Between a robot's rotary feed-through and its gripper beam goes one joining piece. The feed-through is 204 mm across and ends in a spigot 160 mm in diameter and 5 mm high, with six M10 screw positions on a 125 mm circle and a 10 mm pin on the same circle. The beam is an 80 mm square tube, closed to any nut, that lies flat across the middle. The load is 210 kg, with its centre up to 200 mm ahead. The beam has to come off without disturbing the feed-through, and every gram counts against the payload. We build 200 a year.

The beam covers four of the six M10 screws, so it needs screws of its own that are reached from behind. The plate therefore runs 155 mm out to each side, and tapers from 180 mm wide in the middle to 84 mm at its ends. Eight M8 screws enter from the robot's side at 116 and 141 mm from the middle, with their heads outside the feed-through's rim. The M10 heads are sunk 0.5 mm below the beam's face.

It is milled from 25 mm 6061-T6 plate. A 4.8 mm recess takes the spigot, and a reamed hole the pin. Were the recess just as deep as the spigot is high, the plate might land on the feed-through's rim and leave a gap under the M10 screws. Being 0.2 mm shallower, it lets the plate bear on the spigot's end and stay 0.2 mm clear of the rim. With the load at rest, one end's screws pull on the plate with at most 2.06/2 + 0.41/0.257 = 2.6 kN. At the recess's edge, 48 mm away, where the plate is 133 mm wide and 20.2 mm of thickness is left, that bends it with about 14 MPa. A hard stop that trebles the load makes it 42 MPa, still far below the 240 MPa or so at which 6061-T6 yields. The screws themselves are loaded most when the weight acts across the beam, because their two rows are only 44 mm apart: 0.41/0.044/4 = 2.3 kN each at rest. Trebled, that is 7 kN, or 190 MPa in an M8 screw, which even class 8.8 bears easily.

The model, in OpenSCAD:

```openscad
// Adapter.

$fn = 192;

eps = 0.01;

slip = 0.04;  // a pilot under its hole: turned
wide_slip = 0.1;  // and milled in a casting
lead_in = 0.5;
reamer_short = 1;  // a reamer stops so far short of the drill
clearance_8 = 9;
clearance_10 = 11;
counterbore_8 = 15;
counterbore_10 = 18;

flange_circle = 125;
adapter_thick = 25;
adapter_recess = 4.8;  // 0.2 less than the spigot's height, so that the plate bears on the spigot's end
adapter_screws = [for (x = [-141, -116, 116, 141], y = [-22, 22]) [x, y]];

// The four corner circles of a rounded rectangle.
module corners(x0, x1, y0, y1, r) {
    for (x = [x0 + r, x1 - r], y = [y0 + r, y1 - r])
        translate([x, y]) circle(r);
}

// A drilled hole down from its mouth at the origin, wider to a shallow depth.
module hole(d, deep, wide, shallow) {
    r = d / 2;
    rotate_extrude()
        polygon([
            [0, eps], [0, -deep - 0.6 * r], [r, -deep],
            [r, -shallow], [wide / 2, -shallow], [wide / 2, eps]
        ]);
}

// A bore up from z = 0, with a lead-in at its mouth.
module bore(d, deep) {
    r = d / 2;
    rotate_extrude()
        polygon([
            [0, -eps], [r + lead_in, -eps], [r + lead_in, 0],
            [r, lead_in], [r, deep], [0, deep]
        ]);
}

module blank() {
    linear_extrude(adapter_thick)
        hull() {
            corners(-155, 155, -42, 42, 10);
            for (y = [-2, 2])
                translate([0, y]) circle(88);
        }
}

difference() {
    blank();

    // flange pilot, F8
    bore(160 + wide_slip - slip, adapter_recess);

    // reamed dowel hole
    translate([flange_circle / 2, 0, adapter_recess])
        mirror([0, 0, 1])
            hole(10 - 0.2, 12, 10, 12 - reamer_short);

    // flange screws
    for (k = [0:5])
        rotate([0, 0, 30 + 60 * k])
            translate([flange_circle / 2, 0, adapter_thick])
                hole(clearance_10, adapter_thick + 0.5, counterbore_10, 10.5);

    // adapter screws
    for (p = adapter_screws)
        translate(p)
            mirror([0, 0, 1])
                hole(clearance_8, adapter_thick + 0.5, counterbore_8, 9);
}
```
